Each of a stator's twelve slots needs insulation between its copper coils and the steel, for a 400 V winding of temperature class F; that makes 36,000 pieces a year. Measured from the stator's axis, a slot runs from 53 mm, where it is 12.9 mm wide, to 71 mm, where it is 22.5 mm wide, with 1 mm corner radii and a 3 mm mouth toward the axis through which the coils are drawn in. The stack is 180 mm long, an insulating end plate 3 mm thick with the same slots lies on each end, and a separate strip later closes the mouth from inside the slot.

Coils take the room that insulation leaves, so this is a thin film: polyester faced with aramid for class F, 0.4 mm thick. It is die-cut flat and folded hot to the slot's shape.

It covers the floor and both sides, then turns in 4 mm at the mouth. These lips insulate the tooth tips and give the closing strip something to lie on. They leave 4.9 mm between them, wider than the 3 mm mouth, so the wires don't catch on them as they come in.

The liner is 184 mm long. It reaches 2 mm into each end plate, so no bare steel edge faces the coil where stack and plate meet, and it still ends 1 mm below the plate's outer face.

The model, in build123d:

```python
"""Slot liner."""

import math
from build123d import *

STACK_L = 180
SLOTS = 12
TOOTH_W = 15
SLOT_IN = 53
SLOT_OUT = 71
SLOT_R = 1
HALF_SLOT = math.radians(180 / SLOTS)
LINER_T, LINER_OVER, LINER_LIP = 0.4, 2, 4


def outline(points):
    """A sketch through corners (x, y), given in order either way round; a third number rounds that corner."""
    with BuildSketch() as sketch:
        Polygon(*[p[:2] for p in points], align=None)
        for radius in sorted({p[2] for p in points if len(p) > 2}):
            spots = [p for p in points if p[2:] == (radius,)]
            fillet([v for v in sketch.vertices() if any(math.hypot(v.X - p[0], v.Y - p[1]) < 1e-5 for p in spots)], radius)
    return sketch.sketch


def slot_half(radius):
    """Half the width of a slot between parallel teeth, this far along its middle."""
    return (radius * math.sin(HALF_SLOT) - TOOTH_W / 2) / math.cos(HALF_SLOT)


def liner_corners(inset):
    """One face of the folded liner, from lip to lip."""
    x0, x1, side = SLOT_IN + inset, SLOT_OUT - inset, inset / math.cos(HALF_SLOT)
    upper = [(x1, slot_half(x1) - side, SLOT_R - inset), (x0, slot_half(x0) - side, SLOT_R - inset), (x0, slot_half(SLOT_IN) - LINER_LIP)]
    return [(x, -y, *r) for x, y, *r in reversed(upper)] + upper


with BuildPart() as liner:
    extrude(outline(liner_corners(0) + liner_corners(LINER_T)[::-1]), STACK_L + 2 * LINER_OVER)

result = liner.part
```
